Two posts hold the nose of a small quadcopter together, one on each side of the camera. Each stands between a lower and an upper plate whose facing sides are 25 mm apart.

An M2 screw enters each end on the post's axis. Measured from the post's faces, the upper screw reaches 4.5 mm in and the lower one 4.9 mm. The soft camera mount slides over the post and will be bored to suit it; keep within 5 mm diameter.

The nose often touches first. Count on 31 N sideways at mid height, or the same along the axis. It is used outdoors, in dry weather. Quantity: 3,000 a year.

A round, knurled post, 3.5 mm in diameter and 25 mm long, does this job. With both ends held, 31 N at the middle gives 31 × 25 / 8 = 97 N·mm at the ends. There the M2 thread leaves a ring with a section modulus of 3.8 mm³, so the stress is about 26 MPa. 6061-T6 yields near 275 and is a third of steel's weight. The wall outside the thread is 0.75 mm.

It is turned from bar and anodised. Each end has its own thread, 5.5 mm deep, so the longer screw still has 0.6 mm to spare before it runs out of thread. The tap drill goes 1 mm deeper for the tap's lead. Solid metal stays between the two holes. A 0.2 mm chamfer on both ends takes off the burr and helps the camera mount over the edge.

The model, in CadQuery:

```python
"""Nose standoff."""

from math import radians, tan
import cadquery as cq

M2 = 2
M2_TAP_DRILL = 1.6
ARM_T = 3
MAIN_T = 2
STANDOFF_D, STANDOFF_L, STANDOFF_THREAD = 3.5, 20, 5.5
NOSE_STANDOFF_L = STANDOFF_L + MAIN_T + ARM_T

STANDOFF_DRILL, STANDOFF_CHAMFER = STANDOFF_THREAD + 1, 0.2
length = NOSE_STANDOFF_L

point = M2_TAP_DRILL / 2 / tan(radians(59))
part = cq.Workplane("XY").circle(STANDOFF_D / 2).extrude(length).edges("%CIRCLE").chamfer(STANDOFF_CHAMFER)
for end, way in ((0, 1), (length, -1)):
    hole = [(0, 0), (M2 / 2, 0), (M2 / 2, STANDOFF_THREAD), (M2_TAP_DRILL / 2, STANDOFF_THREAD), (M2_TAP_DRILL / 2, STANDOFF_DRILL), (0, STANDOFF_DRILL + point)]
    part = part.cut(
        cq.Workplane("XZ")
        .polyline([(r, end + way * z) for r, z in hole])
        .close()
        .revolve(360, (0, 0, 0), (0, 1, 0))
    )

result = part
```
